Objects held in a prosthetic hand press against its palm, a hard nylon cover that is slippery by itself. Design the soft grip surface that is bonded to it, for 200 hands a year. The cover takes it in a recess 0.3 mm deep, cut 0.15 mm wider than the pad all round. With x toward the thumb and z toward the fingertips, the palm is free from x = -27 to 27 and z = 55 to 97, but the thumb's root needs everything right of x = -3.2 below z = 87, and above that the corner right of a slant from (23, 87) to (27, 91). Two cover screws at (-16.8, 92) and (17.8, 92.5), with heads 4.5 mm across, must stay reachable. The surface curves gently in both directions. Skin oil, sweat and handles that drag along the fingers' direction act on it, with up to 200 N.

The pad needs friction, some give and resistance to skin oil, which nitrile rubber offers. It is pressed in a simple mould and follows the palm's curve.

Its outline is an L: a strip above the thumb's root from side to side, and a leg beside it from z = 58. The leg ends at x = -5, 1.8 mm clear of the root. Corners are rounded to 3 mm, so that they don't peel easily. Two 4.8 mm holes leave the screws free.

It is 1.4 mm thick, measured along y, straight out of the palm. At the leg's outer edge, where the palm slopes by about 25 degrees, that is about 1.3 mm square to the surface. Of the 1.4 mm, 0.3 mm is meant to lie in a recess, which shields the bonded outer edge, and 1.1 mm stands proud. Round the two screws the cover's bores leave no rim, so the edges of the holes are not shielded. Seven grooves, 1.2 mm wide and 4 mm apart, cross the leg, at right angles to the way that handles drag. They are 0.5 mm deep, so 0.9 mm of rubber stays under them, and about 0.8 mm at the leg's outer edge.

The part in CadQuery (millimetres):

```python
"""Palm pad."""

import math
import cadquery as cq

Z = cq.Vector(0, 0, 1)
FINGERS = {
    "little": ((-25.9, 5.2, 117), -5.5, -10, "short"),
    "ring": ((-8.2, 3.2, 119.6), -1, -4, "medium"),
    "middle": ((9.9, 3, 122.8), 1, 0, "long"),
    "index": ((28.4, 4.5, 119.8), 6.5, 6, "medium"),
}
PALM_ROWS = [(44.5, -26.1, 26.1, -19, 20.3, (2.6, 2.6), 2.5), (55, -27.9, 28.6, -20, 19.6, (3, 3.2), 2.5), (66, -29.9, 31, -20, 18.5, (3.4, 3.6), 2.5),
             (80, -32, 33.8, -19.4, 16.7, (3.8, 3.9), 2.5), (94, -33.6, 35.6, -16.9, 15.2, (4.6, 4.2), 2.5), (105, -34.6, 36.7, -14.5, 14.8, (5, 4.4), 2.5),
             (116, -34.8, 36.9, -14.2, 14.6, (5, 4.4), 2.5)]
RIDGES, RIDGE_FULL = {"little": (6, 0.5, 76), "ring": (8, 0.9, 62), "middle": (5.5, 0.9, 58), "index": (7, 0.8, 66)}, 92
COVER_SCREWS = ((-16.8, 92), (17.8, 92.5), (-21.3, 50.5), (21.3, 50.5))
PALM_PAD = [(-22, 58), (-5, 58), (-5, 88), (20, 88), (25.5, 97), (-26.5, 96)]
PAD_SUNK, PAD_PROUD, PAD_RIB_PITCH = 0.3, 1.1, 4


def front(y):
    """The plane at y that is seen from the back of the hand: x to the right, z up."""
    return cq.Workplane("XZ", origin=(0, y, 0))


UPRIGHT = cq.Plane(origin=(0, 0, 0), xDir=(0, 0, 1), normal=(0, 1, 0))


def section(x, y0, y1, z0, z1, n, mid, relief):
    """A superellipse across X: y0 to y1 wide at height mid, z0 to z1 high, of fullness n above and below. relief(x, y) stands out from its lower half."""
    y, half, edges = (y0 + y1) / 2, (y1 - y0) / 2, []
    for high, power in zip((z1 - mid, z0 - mid), n):
        turns = [k * math.pi / 400 for k in range(401)]
        rise = [abs(math.sin(t)) ** (2 / power) if 0 < k < 400 else 0 for k, t in enumerate(turns)]
        fine = [cq.Vector(x, y + half * math.copysign(abs(math.cos(t)) ** (2 / power), math.cos(t)), mid + high * r) for t, r in zip(turns, rise)]
        steps = 36 if high < 0 else 12
        if steps > 12:
            fine = [p - Z * (relief(x, p.y) * r) for p, r in zip(fine, rise)]
        run = [0]
        for a, b in zip(fine, fine[1:]):
            run.append(run[-1] + (b - a).Length)
        points, i = [fine[0]], 0
        for k in range(1, steps):
            s = run[-1] * k / steps
            while run[i + 1] <= s:
                i += 1
            points.append(fine[i] + (fine[i + 1] - fine[i]) * ((s - run[i]) / (run[i + 1] - run[i])))
        points.append(fine[-1])
        ways = [cq.Vector(0, 0, way * high).normalized() * (run[-1] / steps) for way in (1, -1)]
        edges.append(cq.Edge.makeSpline(points, tangents=ways, parameters=list(range(steps + 1)), scale=False))
    return cq.Wire.assembleEdges(edges)


def even(rows, count):
    """Rows at even steps, on curves that pass through the given ones and never overshoot them."""
    flat = [(*r[:5], *r[5], r[6]) for r in rows]
    steps = [math.hypot(b[0] - a[0], max(abs(v - u) for u, v in zip(a[1:5], b[1:5]))) for a, b in zip(flat, flat[1:])]
    rates = [[(v - u) / h for u, v in zip(a, b)] for a, b, h in zip(flat, flat[1:], steps)]
    slopes = [rates[0], *([2 * p * q / (p + q) if p * q > 0 else 0 for p, q in zip(a, b)] for a, b in zip(rates, rates[1:])), rates[-1]]
    out = []
    for i in range(count):
        s, k = i * sum(steps) / (count - 1), 0
        while k < len(steps) - 1 and s > steps[k]:
            s, k = s - steps[k], k + 1
        t, h = s / steps[k], steps[k]
        r = [(1 + 2 * t) * (1 - t) ** 2 * a + t * (1 - t) ** 2 * h * p + t * t * (3 - 2 * t) * b + t * t * (t - 1) * h * q for a, b, p, q in zip(flat[k], flat[k + 1], slopes[k], slopes[k + 1])]
        out.append((*r[:5], (r[5], r[6]), r[7]))
    return out


def body(rows, count, relief):
    """A smooth solid along z through the rows."""
    return cq.Solid.makeLoft([section(*r, relief).moved(cq.Location(UPRIGHT)) for r in even(rows, count)])


def ridges(z, x):
    """How far the back stands out; each ridge follows its finger's motor."""
    out = 0
    for finger, (half, high, end) in RIDGES.items():
        (x0, _, z0), lean, *_ = FINGERS[finger]
        across, along = (x - x0 - (z - z0) * math.tan(math.radians(lean))) / half, min(max((z - end) / (RIDGE_FULL - end), 0), 1)
        out += high * (math.sin(along * math.pi / 2) * math.cos(min(abs(across), 1) * math.pi / 2)) ** 2
    return out


palm_shape = cq.Workplane(obj=body(PALM_ROWS, count=14, relief=ridges))


def skin(out):
    """The palm's outside, shifted toward the palm side."""
    return palm_shape.translate((0, out, 0))


def palm_pad_outline():
    screws = front(9).pushPoints(COVER_SCREWS[:2]).circle(2.4).extrude(-20)
    return front(9).polyline(PALM_PAD).close().extrude(-20).edges("|Y").fillet(3).cut(screws)


def palm_pad_top():
    heights = range(PALM_PAD[0][1] + PAD_RIB_PITCH, PALM_PAD[2][1], PAD_RIB_PITCH)
    grooves = (
        front(9)
        .pushPoints([(-15, z) for z in heights])
        .rect(30, 1.2)
        .extrude(-21)
        .cut(skin(PAD_PROUD - 0.5))
    )
    return palm_pad_outline().intersect(skin(PAD_PROUD)).cut(grooves)


result = palm_pad_top().cut(skin(-PAD_SUNK))
```
